Every exchangeable tool of a laboratory robot needs a landing face for the robot's coupling. Datum: the coupling axis, with z = 0 level with the top of the tool's cover sheet, so that the frame's face lies at z = −2.

- The frame has M4 threads at y = ±28.
- On most tools a 2 mm cover sheet lies on the frame, with a hole of 80.6 mm.
- A steel spigot, 25 mm across, rises through the middle.
- The robot's flange, 70 mm across, is pulled down onto the face. The socket around it is 80 mm across and must stay at least 5 mm above the sheet.
- A hardened pin, 5 mm across and 14 mm long, stands 7 mm out of the face at x = −26 and stops the tool from turning.
- A contact block, 12 mm across, sits at x = +26 and passes its lead down into the tool.

The drive's peak torque of 6 N m goes through the pin. We make 120 a year.

Almost everything here is round, so the part is turned from 6061, then drilled in one milling set-up and anodised. At 80 mm it backs the whole flange and drops into the sheet's hole with 0.3 mm all round. It is 8 mm thick, which puts the face 6 mm above the sheet.

The pin sees 6 N m / 26 mm = 231 N. Over 5 × 7 mm of aluminium that averages 7 MPa, and with the pin's lever it reaches some 50 MPa at the hole's edge, so no steel bush is needed. Its hole is 4.97 mm for a press fit.

The bore is 25.1 mm and clears the spigot. The two M4 screws lie under the flange, so their heads sink into 4.4 mm counterbores and leave the landing face flat. A 12 mm through hole takes the contact block. The outer top edge has a 1 mm chamfer.

CAD program (CadQuery, mm):

```python
"""Boss."""

import cadquery as cq

CLEARANCE = {3: 3.4, 4: 4.5, 5: 5.5, 6: 6.6, 8: 9}  # ISO 273 medium
COUNTERBORE = {3: 6.5, 4: 8.2, 5: 10.2, 6: 11}

PIN_PRESS = 0.03
SPIGOT_D = 25
PIN_D = 5
PIN_X = -26
CONTACT_D = 12
CONTACT_X = 26
TOOL_T = 2
BOSS_D, BOSS_TOP = 80, 6
FIX_D = 4
FIX_SPAN = 56
FIX_SINK = 4.4  # depth of the counterbore


def turned(*profile):
    """A body of revolution about z, from (diameter, z) corners."""
    return (
        cq.Workplane("XZ")
        .polyline([(d / 2, z) for d, z in profile])
        .close()
        .revolve(360, (0, 0, 0), (0, 1, 0))
    )


boss = (
    turned(
        (SPIGOT_D + 0.1, -TOOL_T),
        (BOSS_D, -TOOL_T),
        (BOSS_D, BOSS_TOP - 1),
        (BOSS_D - 2, BOSS_TOP),
        (SPIGOT_D + 1.1, BOSS_TOP),
        (SPIGOT_D + 0.1, BOSS_TOP - 0.5),
    )
    .faces(">Z")
    .workplane(origin=(0, 0, BOSS_TOP))
    .tag("top")
    .pushPoints([(0, -FIX_SPAN / 2), (0, FIX_SPAN / 2)])
    .cboreHole(CLEARANCE[FIX_D], COUNTERBORE[FIX_D], FIX_SINK)
    .workplaneFromTagged("top")
    .pushPoints([(PIN_X, 0)])
    .hole(PIN_D - PIN_PRESS)
    .workplaneFromTagged("top")
    .pushPoints([(CONTACT_X, 0)])
    .hole(CONTACT_D)
)

result = boss
```
